- The last link of a robot arm, between its final joint and the tool flange. Operators take hold of it to guide the arm.
- Datum: a point on the turning axis; all levels are measured down from it.
- Joint: the hub's face is at 123 mm, with a 32 mm pilot and eight M4 threads on a 41 mm circle. A 4 mm dowel stands out of the hub on the same circle, midway between two threads. Above the hub, a steel plate ends at 80 mm, and its screw heads, 106 mm across, reach down to 83 mm.
- Tool flange: seats at 162 mm, 100 mm across, with a 74 mm spigot and eight M4 screws on an 83 mm circle that enter by 6.4 mm. A 4 mm dowel on the same circle, midway between two screws, sets its angle.
- In the side: two M16 × 1.5 sockets, three M12 × 1 push buttons and two M8 × 1 air ports, all wired from inside through the flange's opening.
- In the floor: the harness comes through the hollow pilot. The lead of the joint's sensor passes 34 mm from the axis and needs a window of 24 × 10 mm. On the opposite side, 33.5 mm from the axis, an M3 screw earths the part.
- Loads: 60 N m tilting, 31 N m twisting.
- Make 800 a year.

This short cup has a floor part way down, a rim round the joint above it and a connection room below. I cast it in A356 sand moulds, machine both ends, and index it for the side holes.

The floor is 8 mm thick and bored for the hub's pilot. The rim is 128 mm across outside and clears the joint's screw heads. Below, the body narrows to 114 mm, which is easier to grip.

The connection room is 94 mm across, so the wall is 10 mm. Spot faces 55 mm from the axis leave 8 mm of thread for sockets, buttons and ports. They sit near the 144 mm level, midway between floor and end lip. The lip is 7 mm thick, enough for the flange screws, and its 74 mm bore lets fingers reach the plugs.

Two finger grooves, 4.5 mm deep, cross one side. At least 5 mm of wall stays behind them.

The model, in CadQuery:

```python
"""Hand housing."""

from math import cos, radians, sin
import cadquery as cq

FLANGE_DISTANCE = 170
DOWEL = 4
DOWEL_GRIP, DOWEL_PLAY = 0.02, 0.03  # a dowel's holes are reamed under size in one piece and over size in the other
LEAD_IN = 0.5
STOCK = 2  # cored openings are smaller than the machined ones by this
SEAM_PLATE, SEAM_GAP = 2, 1
MARK_WIDTH, MARK_DEPTH = 1.5, 3  # the zero marks on the two sides of each seam
TWIST_BARREL = 64
TWIST_MOUTH = 78
HAND_R, HAND_ROOM, HAND_LIP = 57, 47, 35
PORT_LEVEL, PORT_FACE = 144, 55  # the hand's sockets and buttons: below the datum, which is the origin, and out from the turning axis
SOCKET_ANGLES, BUTTON_ANGLES, AIR_ANGLE, AIR_LEVEL, AIR_PITCH = (105, 285), (165, 200, 235), 60, 145, 11
SOCKET_THREAD, BUTTON_THREAD, PORT_THREAD = 16, 12, 8
SOCKET_SPOT, BUTTON_SPOT, PORT_SPOT = 22, 20, 12
GRIP_WIDTH, GRIP_FLOOR, GRIP_LEVELS = 17, 52.5, (118, 144)
TOOL_D = 100
TOOL_THICK = 8
TOOL_SCREW_PCD = 83
TOOL_SCREWS = 8
HOUSING_WALL = 7
HUB_RISE = 6

# gear, motor and sensor of size 20
MOTOR_D = 60
BRIM, RING_H, SPLINE_H, COVER_H = 3, 17, 8, 7
SINK = 4  # of the flexspline's brim
RIM_H = 8
HUB_D, HUB_PCD, HUB_SCREWS, HUB_CLEAR = 52, 41, 8, 4.5
PILOT_D = 32
POST_R = (MOTOR_D + HOUSING_WALL) / 2
EARTH = 3
FLANGE_PCD = 100
SEAM_D = 128  # outside of the links at the seam
WEB = 8  # of the link that is screwed to the sensor's hub
PLUG_R = HUB_D / 2 + 8
PLUG_WINDOW = (24, 10)  # in each web, over the sensor board's socket

# the two faces of the web, from the casting's mouth
NEAR = BRIM + RING_H + SPLINE_H + COVER_H - SINK + RIM_H + HUB_RISE
FAR = NEAR + WEB


def down(depth):
    """A plane that faces down, at a depth below the datum."""
    return cq.Plane(origin=(0, 0, -depth), xDir=(-1, 0, 0), normal=(0, 0, -1))


DOWN = down(0)
T_OUTPUT = down(TWIST_MOUTH)
TOOL_SEAT = down(FLANGE_DISTANCE - TOOL_THICK)


def radial(angle, below=PORT_LEVEL):
    """The spot face of a socket, button or port on the hand."""
    x, y = cos(radians(angle)), sin(radians(angle))
    return cq.Plane(origin=(PORT_FACE * x, PORT_FACE * y, -below), xDir=(-y, x, 0), normal=(x, y, 0))


SOCKET_SEATS, BUTTON_SEATS = [radial(a) for a in SOCKET_ANGLES], [radial(a) for a in BUTTON_ANGLES]
PORT_SEATS = [radial(AIR_ANGLE, AIR_LEVEL + way * AIR_PITCH / 2) for way in (-1, 1)]
HAND_PORTS = ((SOCKET_SEATS, SOCKET_THREAD, SOCKET_SPOT), (BUTTON_SEATS, BUTTON_THREAD, BUTTON_SPOT), (PORT_SEATS, PORT_THREAD, PORT_SPOT))


def turned(points, at):
    """The outline (radius, height[, corner radius]) revolved about the normal of at."""
    outline = [p[:2] for p in points]
    half = cq.Sketch().polygon(outline + outline[:1])
    for r, z, corner in (p for p in points if len(p) == 3):
        half = half.reset().vertices(cq.selectors.NearestToPointSelector((r, z, 0))).fillet(corner)
    half = half.reset()
    plane = cq.Plane(origin=at.origin, xDir=at.yDir, normal=at.xDir)
    return cq.Workplane(plane).placeSketch(half).revolve(360, (0, 0, 0), (0, 1, 0))


def circle(r, count, first=0):
    return [(r * cos(radians(first + 360 * k / count)), r * sin(radians(first + 360 * k / count))) for k in range(count)]


def drill(spots, d, z0, z1, at):
    """Tools for holes from height z0 to z1."""
    return cq.Workplane(at).workplane(offset=z0).pushPoints(spots).circle(d / 2).extrude(z1 - z0)


def lead_in(body, r, depth):
    """Chamfers the circular edge of this radius, at a depth below the datum."""
    return body.edges().filter(
        lambda e: e.geomType() == "CIRCLE" and abs(e.radius() - r) < 0.1 and abs(e.Center().z + depth) < 0.01
    ).chamfer(LEAD_IN)


CENTRE = [(0, 0)]

# skin
start, end = TWIST_MOUTH + SEAM_PLATE + SEAM_GAP, FLANGE_DISTANCE - TOOL_THICK
body = turned([(0, start), (TWIST_BARREL, start), (TWIST_BARREL, 94, 20), (HAND_R, 108, 20), (HAND_R, end - 4, 4), (TOOL_D / 2 + 3, end), (0, end)], DOWN)
for level in GRIP_LEVELS:  # finger grips for guiding by hand
    body = body.cut(cq.Workplane("YZ", origin=(GRIP_FLOOR, 0, -level)).rect(70, GRIP_WIDTH - 4).extrude(8, taper=-35))

# the cored rooms before and behind the web
room_end = end - TWIST_MOUTH
hole = PILOT_D / 2 - STOCK
body = body.cut(turned([
    (0, SEAM_PLATE + SEAM_GAP), (56, 3), (56, 14), (HAND_ROOM + 0.5, 30),
    (HAND_ROOM + 0.5, NEAR + 1.5, 2), (HUB_D / 2 + 3, NEAR + 1.5), (HUB_D / 2 - 0.5, NEAR - STOCK), (hole, NEAR - STOCK),
    (hole, FAR + STOCK), (HAND_ROOM, FAR + STOCK, 3),
    (HAND_ROOM, room_end - 7, 2), (HAND_LIP, room_end - 7), (HAND_LIP, room_end), (0, room_end),
], T_OUTPUT))

# both faces of the web, with pilot bore, screw and dowel holes and the thread of the earth screw
body = (
    body
    .cut(drill(CENTRE, HUB_D + 8, NEAR - STOCK - 1, NEAR, T_OUTPUT))
    .cut(drill(CENTRE, 2 * POST_R + 9, FAR, FAR + STOCK + 1, T_OUTPUT))
    .cut(drill(CENTRE, PILOT_D, NEAR, FAR, T_OUTPUT))
)
body = lead_in(body, PILOT_D / 2, TWIST_MOUTH + NEAR)
body = (
    body
    .cut(drill(circle(HUB_PCD / 2, HUB_SCREWS), HUB_CLEAR, NEAR, FAR, T_OUTPUT))
    .cut(drill(circle(HUB_PCD / 2, 1, 180 / HUB_SCREWS), DOWEL + DOWEL_PLAY, NEAR, FAR, T_OUTPUT))
    .cut(drill(circle(POST_R, 1), EARTH, NEAR, FAR, T_OUTPUT))
)

# the window for the sensor's lead
window = (
    cq.Workplane(T_OUTPUT)
    .workplane(offset=NEAR - 1)
    .center(-PLUG_R, 0)
    .slot2D(*PLUG_WINDOW, 90)
    .extrude(WEB + STOCK + 2)
)
body = body.cut(window)

# the rim's zero mark
r0, r1 = FLANGE_PCD / 2, SEAM_D / 2 + 1
notch = (
    cq.Workplane(T_OUTPUT)
    .center((r0 + r1) / 2, 0)
    .rect(r1 - r0, MARK_WIDTH)
    .extrude(SEAM_PLATE + SEAM_GAP + MARK_DEPTH)
)
body = body.cut(notch)

# tool seat
body = (
    body
    .cut(drill(circle(TOOL_SCREW_PCD / 2, TOOL_SCREWS), 4, 0, -8, TOOL_SEAT))
    .cut(drill(circle(TOOL_SCREW_PCD / 2, 1, 180 / TOOL_SCREWS), DOWEL - DOWEL_GRIP, 0, -8, TOOL_SEAT))
    .cut(drill(CENTRE, 2 * (HAND_LIP + STOCK), 0, -8, TOOL_SEAT))
)
body = lead_in(body, HAND_LIP + STOCK, end)

# sockets, buttons and air ports
for seats, thread, spot in HAND_PORTS:
    for seat in seats:
        body = body.cut(drill(CENTRE, spot, 0, 5, seat)).cut(drill(CENTRE, thread, 0, -11, seat))

result = body
```
